Worktop of a rolling screwdriving cell, carrying a robot arm, a panel fixture and a screw feeder. Dry workshop; 60 a year. Positions are (x,y) in mm from its middle, seen from above.
- Frame, 1000 square: M8 screws from below at (±330,±418) and (±418,±330).
- Arm plate: M10 on 204×184 about (165,185); 6 mm pins, 9 long, at (110,103) and (110,267), true to 0.03; 350 N·m of tilt.
- Fixture posts: 13 mm pilots, 6 long, at (±160,−118) and (±160,−288); each with two M5, 42 apart, on a line at −45°.
- Feeder: M5 at (−260,116), (−260,206); 6 mm pins at (−300,91), (−300,231).
- Bin: M5 at (−338,−37), (−338,23), (−242,−39).
- Lead passages: 24 mm at (−41,−203), (70,−185), (−280,300); 56 mm at (289,185).
- Underneath: M4 at (246,169), (246,201); M5 earth screw at (−40,−330).
- Mass under 100 kg.

The mass limit picks the metal. A 1000 mm square, 30 mm thick, weighs 81 kg in aluminium and 235 kg in steel.

The thickness lets every station bolt down into blind threads. The M10 threads are 20 mm deep, twice their diameter, and their drill ends 25.6 mm down, so 4.4 mm of metal stays below. The arm's tilt loads them lightly: 350 N·m over 184 mm, shared by two screws, is 950 N each.

The plate is routed from 6061 tooling plate, whose faces are flat enough to use as they are, and then drilled and tapped in a jig. The arm's dowel hole at (110,103) is reamed to 6.02 mm, which leaves an m6 pin of up to 6.012 mm only 0.008 mm of play. With a second round hole the plate above would not be sure to drop on, because pins true to 0.03 mm can stand 0.03 mm too near or too far apart. So the second pin, at (110,267), gets a slot along y, 6.02 mm wide and 7 mm long, milled in the same set-up. It gives that pin 0.49 mm of room either way along y, and still keeps the arm from turning. The post pilots get bores 7 mm deep, 1 mm more than the pilots need. Only the lead passages go right through.

Both outer edges have a 0.4 mm chamfer, because hands meet them. Anodising protects the surface, but its film insulates, and on the earth screw's thread and the seat of its lug it would leave the table no sure earth. Both are masked before the plate is anodised, the seat 15 mm across. So are the arm's dowel hole and slot: a film 0.015 mm thick grows about 0.005 mm out of each wall, and the 0.01 mm that this would take from their width is more than the 0.008 mm of play.

CAD program (FreeCAD, mm):

```python
"""Table."""

import FreeCAD as App
import Part
from FreeCAD import Vector
from math import cos, radians, sin

WAYS = {"+Z": App.Rotation(), "-Z": App.Rotation(Vector(1, 0, 0), 180)}
PITCH = {4: 0.7, 5: 0.8, 8: 1.25, 10: 1.5}  # ISO metric coarse
POINT = 0.3  # height of a drill's point, in diameters
EDGE = 0.4  # chamfer on cut edges that a hand meets
PIN_SLIP = 0.02  # the piece that goes over a pair of dowels is reamed this much over size
PIN_SLOT = 1  # the arm plate's second pin stands in a slot this much longer than the pin is thick
DOWN = Vector(0, 0, -1)


def polar(radius, angle):
    return radius * cos(radians(angle)), radius * sin(radians(angle))


def ring(centre, pcd, count, start=0):
    places = [polar(pcd / 2, start + 360 * k / count) for k in range(count)]
    return [(centre[0] + x, centre[1] + y) for x, y in places]


def corners(u, v):
    return [(-u / 2, -v / 2), (u / 2, -v / 2), (u / 2, v / 2), (-u / 2, v / 2)]


def level(points, z):
    """The same pattern at another z."""
    return [(p[0], p[1], z) for p in points]


def break_edges(plate):
    """Chamfers the outlines of a plate's lowest and highest face."""
    return plate.makeChamfer(EDGE, [e for e in plate.Edges if e.BoundBox.ZLength < 0.01])


def slot(width, length):
    """A face with round ends, long in Y."""
    r, h = width / 2, (length - width) / 2
    a, b, c, d = Vector(r, h, 0), Vector(-r, h, 0), Vector(-r, -h, 0), Vector(r, -h, 0)
    return Part.Face(Part.Wire([
        Part.Arc(a, Vector(0, h + r, 0), b).toShape(),
        Part.LineSegment(b, c).toShape(),
        Part.Arc(c, Vector(0, -h - r, 0), d).toShape(),
        Part.LineSegment(d, a).toShape(),
    ]))


def cutter(kind, size, depth):
    """What one feature takes away, below its mouth at z = 0."""
    if kind == "keyway":
        return slot(*size).extrude(DOWN * depth)
    hole = Part.makeCylinder(size / 2, depth, Vector(0, 0, 0), DOWN)
    if kind == "pocket":
        return hole
    if kind == "dowel":  # a dowel's hole is reamed to its bottom, in a jig
        return hole.fuse(Part.makeCone(size / 2, 0, POINT * size, DOWN * depth, DOWN))
    core, more = pilot(size)
    return hole.multiFuse([
        Part.makeCylinder(core / 2, more, DOWN * depth, DOWN),
        Part.makeCone(core / 2, 0, POINT * core, DOWN * (depth + more), DOWN),
    ])


def pilot(size):
    """The drill ahead of a tap, and how much deeper it goes."""
    return size - PITCH[size], 2 * PITCH[size]


def machine(part, cuts):
    tools = []
    for kind, way, at, size, depth in cuts:
        tool = cutter(kind, size, depth)
        tools += [tool.transformed(App.Placement(Vector(*p), WAYS[way]).toMatrix()) for p in at]
    return part.cut(tools)


NECK_X = -102
BASE_DOWELS = [(55, -82, 0), (55, 82, 0)]
SHELF = (44, 78)
SHELF_X = NECK_X - SHELF[0] / 2
CELL = 1000
TUBE = 60
TABLE_T = 30
SPAN = CELL - 2 * TUBE
TAB = (60, 44)
TAB_OFFSET = 330
ARM_AT = (165, 185)
ADAPTER_SCREWS = corners(204, 184)
ADAPTER_DOWELS = [(-x, y) for x, y, _ in BASE_DOWELS]  # the arm plate's pins, from that plate's middle
CABLE_EXIT, EXIT_AT = 56, (ARM_AT[0] - SHELF_X, ARM_AT[1], 0)
BRACKET_SCREWS = [(0, y, 0) for y in (-16, 16)]
LEAD_BRACKET = (30, 50)
BRACKET_AT = (EXIT_AT[0] - (CABLE_EXIT + LEAD_BRACKET[0]) / 2, ARM_AT[1])
FIXTURE_AT = (0, -203)
FIXTURE_POSTS = (320, 170)
HOSE_HOLE = (-41, -203)
SENSOR_HOLE = (70, -185)
HOLDER_PCD = 42
POST_PILOT, POST_PILOT_L = 13, 6  # each post is located in the table and in the fixture plate
FEEDER_AT = (-260, 161)
FEEDER = (126, 182, 144)
STAND_SCREWS = [(0, y) for y in (-45, 45)]
STAND_DOWELS = [(-40, y, 0) for y in (-70, 70)]
BIN_AT = (-276, 5)
BIN_FOOT_SCREWS = [(-62, -42), (-62, 18), (34, -44)]


def on_table(at, points):
    return [(at[0] + p[0], at[1] + p[1], 0) for p in points]


TABLE_EARTH = (-40, -330, -TABLE_T)
TAB_IN = SPAN / 2 - TAB[1] / 2
TAB_PLACES = [App.Rotation(Vector(0, 0, 1), 90 * k).multVec(Vector(side * TAB_OFFSET, -TAB_IN, 0))
              for k in range(4) for side in (-1, 1)]
HOLDER_SCREWS = [p for post in corners(*FIXTURE_POSTS) for p in ring(post, HOLDER_PCD, 2, -45)]
# kind, way, at, size, depth
TABLE_CUTS = [
    ("tap", "+Z", on_table(ARM_AT, ADAPTER_SCREWS), 10, 20),
    ("tap", "+Z", on_table(FIXTURE_AT, HOLDER_SCREWS) + on_table(FEEDER_AT, STAND_SCREWS) + on_table(BIN_AT, BIN_FOOT_SCREWS), 5, 13),
    ("tap", "-Z", level(TAB_PLACES, -TABLE_T), 8, 20),
    ("dowel", "+Z", on_table(ARM_AT, ADAPTER_DOWELS[:1]), 6 + PIN_SLIP, 10),  # this hole and the slot are masked before anodising
    ("keyway", "+Z", on_table(ARM_AT, ADAPTER_DOWELS[1:]), (6 + PIN_SLIP, 6 + PIN_SLOT), 10),
    ("dowel", "+Z", on_table(FEEDER_AT, STAND_DOWELS), 6, 9),
    ("tap", "-Z", level(on_table(BRACKET_AT, BRACKET_SCREWS), -TABLE_T), 4, 10),
    ("tap", "-Z", [TABLE_EARTH], 5, 13),  # masked before anodising, with the lug's seat, 15 mm across
]
FEEDER_HOLE = (FEEDER_AT[0] - 20, FEEDER_AT[1] + FEEDER[1] / 2 + 48)
TABLE_HOLES, TABLE_HOLE = [(*at, 0) for at in (HOSE_HOLE, SENSOR_HOLE, FEEDER_HOLE)], 24
TABLE_BORES = [
    ("pocket", "+Z", TABLE_HOLES, TABLE_HOLE, TABLE_T + 0.5),
    ("pocket", "+Z", [EXIT_AT], CABLE_EXIT, TABLE_T + 0.5),
    ("pocket", "+Z", on_table(FIXTURE_AT, corners(*FIXTURE_POSTS)), POST_PILOT, POST_PILOT_L + 1),
]

table = Part.makeBox(CELL, CELL, TABLE_T, Vector(-CELL / 2, -CELL / 2, -TABLE_T))
table = table.makeFillet(4, [e for e in table.Edges if e.BoundBox.ZLength > TABLE_T / 2])
table = break_edges(table)
table = machine(table, TABLE_BORES + TABLE_CUTS)

result = table
Part.show(result)
```
